- Holds the fixed axle of a hub motor up against an aluminium carrier in a mobile robot.
- Datum: centre of the axle's lower flat. The axle is 15 mm round with two flats 12 mm apart.
- The carrier's underside lies 0.5 mm above that flat, on both sides of the axle. It has four M5 threads, 13 mm deep, at ±6 mm along the axle and ±15 mm across it.
- The screws are tightened to 5.5 N m each.
- Room: a recess 47 mm wide across the axle, 32 mm along it, and 18 mm below the flat including screw heads.
- The motor reacts with up to 8 N m about the axle. The tyre carries 125 N, 43 mm outboard of the carrier's middle.
- Dry indoor floors.
- 800 a year.

The clamp must press on the axle and not on the carrier. A flat plate does this by itself, because the 0.5 mm gap stays open beside the axle.

The screws set the thickness, not the wheel. Each gives about 5.5 / (0.2 × 0.005) = 5.5 kN, so 22 kN in all. The flat is 2√(7.5² − 6²) = 9 mm wide, so bending at the middle is 11 kN × (15 − 2.25) mm = 140 N m. On a section 28 mm long and 12.7 mm thick that is 186 MPa, below the 235 of S235. A 10 mm plate would reach 300 MPa and bend.

The outline is 28 × 46 mm with 3 mm corners, which leaves 0.5 mm each side in the recess. It is laser cut. The 5.5 mm holes are drilled, since they are less than half as wide as the plate is thick. Zinc plating keeps rust off.

The part in CadQuery (millimetres):

```python
"""Axle clamp. Its underside lies on z = 0 and x runs along the axle; the brief's datum is the middle of its upper face, at z = 12.7."""

import cadquery as cq

CLEAR = {3: 3.4, 3.5: 3.9, 4: 4.5, 5: 5.5, 6: 6.6, 8: 9}
CLAMP_SCREWS = [(x, y) for x in (-6, 6) for y in (-15, 15)]
CLAMP = (28, 46, 3)
CLAMP_THICK = 12.7


def make_axle_clamp():
    width, height, radius = CLAMP
    return (
        cq.Workplane("XY")
        .rect(width, height)
        .extrude(CLAMP_THICK)
        .edges("|Z")
        .fillet(radius)
        .faces(">Z")
        .workplane(origin=(0, 0, CLAMP_THICK))
        .pushPoints(CLAMP_SCREWS)
        .hole(CLEAR[5])
    )


result = make_axle_clamp()
```
